Noise leaves a generator's enclosure through four air inlets above its doors, and each needs an absorber. Behind every inlet sits a steel box, open at the top, that turns the incoming air upward. Its back wall is 517 mm wide and 168.5 mm high above the floor, and stands 98.5 mm behind the grille sheet. The grille has 0.034 m² of open holes, and the way up past the absorber must not be narrower than that. Rain that blows in runs along the box's floor and back out through the lowest holes. At four a set, 800 are needed a year.

Sound coming straight at the grille is stopped by the steel of the box's back wall. The rest comes in at the open top and down between that wall and the grille, so the absorber goes on the wall's inner face, toward the grille: a plain rectangle of foam, cut from flat sheet and glued on.

Thickness is a trade between sound and air. At 25 mm, a passage of 73.5 x 517 mm remains, 0.038 m², a little more than the grille's 0.034 m². Foam of 40 mm would absorb more but leave 0.030 m² and throttle the inlet.

The piece is 510 x 160 mm. Centred in the width, it has 3.5 mm free at each side, which clears the box's bends and allows for loose cutting. It is set 3.5 mm above the floor, so rain drains under it and its lower edge doesn't stand in water. There are no holes or folds, and it fits either way round.

CAD program (build123d, mm):

```python
"""Header hood lining."""

from build123d import *

X = Vector(1, 0, 0)
Y = Vector(0, 1, 0)
CUT = Mode.SUBTRACT
LINING, LINING_INSET = 25, 30  # foam is cut to 25 thick
HEADER_HOOD = (520, 170, 100)


def oblong(w, h, at=((0, 0),), r=0):
    with BuildSketch() as sketch, Locations(*at):
        RectangleRounded(w, h, r) if r else Rectangle(w, h)
    return sketch.sketch


def prism(sketch, axis, start, end, mode=Mode.ADD):
    """Extrudes a sketch along an axis. Its coordinates are (y, z) along X, (x, z) along Y and (x, y) along Z."""
    plane = Plane.YZ if axis is X else Plane.XZ if axis is Y else Plane.XY
    extrude(Pos(axis * min(start, end)) * plane.location * sketch, amount=abs(end - start), dir=axis, mode=mode)


def lining(w, h, windows=(), inset=LINING_INSET):
    with BuildPart() as part:
        prism(oblong(w - 2 * inset, h - 2 * inset), Y, 0, LINING)
        for x, z, wide, high in windows:
            prism(oblong(wide + 10, high + 10, [(x, z)]), Y, 0, LINING, CUT)
    return part.part


result = lining(*HEADER_HOOD[:2], inset=5)
```
